Where the machine's cable plugs into an actuator, the cover's end wall has an opening 25 mm wide that runs down to the flat top of the body, and the 3 mm of it below the circuit board would stay open to dust. Something must close that gap and support the board's edge from below when the plug is pushed in. Measured inwards from the outer face of the cover's 2.5 mm wall, the socket's two locating pegs, 1.65 mm in diameter, come through the board at 2.6 mm, 9.9 mm to each side of the middle; the place is dry, at 0 to 40 °C, and 800 are needed a year.

Gap and prop have the same height, so one strip does both jobs. It is cut from 3 mm NBR sheet with a steel-rule die. Rubber closes against body and board without a close tolerance on either, and gives a little under the plug, but only if it is slightly thicker than the gap. At just 3 mm it would have no squeeze: such sheet commonly varies by 0.3 mm either way, and a thin one would leave up to 0.3 mm open and the board's edge unpropped. So the strip is drawn 3.2 mm thick, and the sheet is measured before cutting and one of 3.1 to 3.3 mm taken; the board bends up by the 0.1 to 0.3 mm that is over. A year's 800 strips cover only 0.12 m², so one square metre of chosen sheet is plenty.

The strip is 24.8 mm wide, 0.1 mm short of the opening on each side, so the cover can be lifted off past it. It is 6 mm deep: 2.5 mm fills the wall's thickness, and the other 3.5 mm lies under the board behind it.

The pegs would lift the board if they stood on the rubber. Two 2 mm holes let them through with 0.17 mm all round. The upright corners are rounded to 0.5 mm, which suits a bent steel rule.

The part in build123d (millimetres):

```python
"""Port sill."""

from build123d import *

COVER_L = 86
SILL_W, SILL_L, SILL_R, SILL_HOLE = 24.8, 6, 0.5, 2  # rubber sill that shuts the opening under the board, and props the socket
PLUG_PEG_X = -40.4
PLUG_PEG_Y = 9.9
SPACER_H = 3
SILL_SQUEEZE = 0.2  # how much thicker than the gap; sheet that measures 3.1 to 3.3 is taken
SILL_HOLES = [(PLUG_PEG_X + COVER_L / 2, s * PLUG_PEG_Y) for s in (1, -1)]

with BuildPart() as sill:  # its outer edge lies at x = 0
    Box(SILL_L, SILL_W, SPACER_H + SILL_SQUEEZE, align=(Align.MIN, Align.CENTER, Align.MIN))
    fillet(sill.edges().filter_by(Axis.Z), SILL_R)
    with Locations(*SILL_HOLES):
        Hole(SILL_HOLE / 2)  # for the socket's pegs

result = sill.part
```
